- Lower half of a hollow curved arm that carries a rotor pod. A matching upper half meets it edge to edge at z = 0 to make a closed box.
- Datum: the servo's axis, along y. The arm starts at x = 17.5, turns a quarter circle and ends at y = 213.4.
- Rotor blades sweep a sphere of 168 mm about (0,196,0); pass outside it.
- Root: 5 mm sleeves cross along y at x = 22 and 35, z = −9, between plates 38 apart.
- Tip: two 23 mm bearing cups on one line along x, at y = 196, seated on walls at x = 169.5 and 204.5.
- Ends: a nylon insert is bonded into the root and a nylon cap into the tip, each with 0.2 mm of glue all round. The cap's rim lies on the arm's end over 0.1 mm of glue.
- Underneath: a grommet for a 10 mm hole at (28.5,0), and a way out for an M3 screw at (197,196).
- Load: 23 N along z at the sphere's centre.
- Eight arms fly on each craft, so grams count. 100 a year.

The thrust acts 196 mm to the side of the root, so it twists the arm with 4.5 N m. A closed thin box suits that. At 35 x 32 mm outside and 0.8 mm thick, the shear is 4,500 / (2 x 1,056 x 0.8) = 2.7 MPa, and this half weighs about 41 g.

It is a channel pressed from 6061-T4 sheet, with a flat floor and 16 mm flanges. The inner flange's edge stretches from a radius of about 136 mm to 150, or 10%. T4 temper allows that.

The centre line bends at 167 mm radius. This keeps the inner wall at least 169.5 mm from the sphere's centre. The edge stops 0.1 mm short of the middle plane, which leaves a 0.2 mm root gap for the weld to the upper half. Where the insert and the cap sit, the weld is dressed flush inside, since its bead would take up their 0.2 mm of glue.

The cup and sleeve holes are reamed after welding, so that each pair stands in line. A 4.5 mm hole lets the M3 screw out.

The part in CadQuery (millimetres):

```python
"""Left arm."""

import cadquery as cq

POD = 235  # body centre to a pod's centre, along X and along Y
ROOT_Y = 39  # body centre to the middle of a servo and its arm, along Y
ARM_W, ARM_H, ARM_EDGE, ARM_WALL = 35, 32, 4, 0.8
ARM_START, ARM_BEND, ARM_REACH, ARM_OVER = 17.5, 167, 187, 17.5
ARM_RISE = POD - ROOT_Y
SEAM_GAP, CAP_GLUE = 0.2, 0.1  # the root gap of the welds between its halves, and the glue line under the end cap's rim
SLEEVE_D = 5
REAMED = 0.03
WIRE_HOLE_X = 28.5
WIRE_HOLE_D = 10
CHEEK_X, CHEEK_Z = (22, 35), 9
CUP_D = 23
STOP_AT = ARM_REACH + 10
STOP_ACCESS = 4.5

BEND_X = ARM_REACH - ARM_BEND


def arm_path(extra=0):
    """The arm's centre line, run on by extra at both ends."""
    return (
        cq.Workplane("XY")
        .moveTo(ARM_START - extra, 0)
        .lineTo(BEND_X, 0)
        .tangentArcPoint((ARM_REACH, ARM_BEND), relative=False)
        .lineTo(ARM_REACH, ARM_RISE + ARM_OVER - CAP_GLUE + extra)
    )


side = -1
wired = True

path = arm_path()
y, z = ARM_W / 2, side * ARM_H / 2
seam = side * SEAM_GAP / 2
inner_edge = ARM_EDGE - ARM_WALL
shell = (
    cq.Workplane("YZ", origin=(ARM_START, 0, 0))
    .moveTo(-y, seam)
    .lineTo(-y, z - side * ARM_EDGE)
    .tangentArcPoint((ARM_EDGE, side * ARM_EDGE))
    .lineTo(y - ARM_EDGE, z)
    .tangentArcPoint((ARM_EDGE, -side * ARM_EDGE))
    .lineTo(y, seam)
    .lineTo(y - ARM_WALL, seam)
    .lineTo(y - ARM_WALL, z - side * ARM_EDGE)
    .tangentArcPoint((-inner_edge, side * inner_edge))
    .lineTo(-y + ARM_EDGE, z - side * ARM_WALL)
    .tangentArcPoint((-inner_edge, -side * inner_edge))
    .lineTo(-y + ARM_WALL, seam)
    .close()
    .sweep(path)
)

# reamed through both walls after welding, so that the cups stand in line
shell = shell.cut(
    cq.Workplane("YZ", origin=(ARM_REACH, ARM_RISE, 0))
    .circle((CUP_D + REAMED) / 2)
    .extrude(ARM_W, both=True)
)
shell = shell.cut(
    cq.Workplane("XZ", origin=(0, 0, side * CHEEK_Z))
    .pushPoints([(x, 0) for x in CHEEK_X])
    .circle((SLEEVE_D + REAMED) / 2)
    .extrude(ARM_W, both=True)
)
if wired:
    shell = shell.cut(
        cq.Workplane("XY", origin=(WIRE_HOLE_X, 0, side * ARM_H / 2))
        .circle(WIRE_HOLE_D / 2)
        .extrude(2 * ARM_WALL, both=True)
    )
    # the M3 screw comes out here: it stands in the tube that turns in the two cups, and points this way when the tube is turned as far as it goes
    shell = shell.cut(
        cq.Workplane("XY", origin=(STOP_AT, ARM_RISE, side * ARM_H / 2))
        .circle(STOP_ACCESS / 2)
        .extrude(2 * ARM_WALL, both=True)
    )

result = shell
```
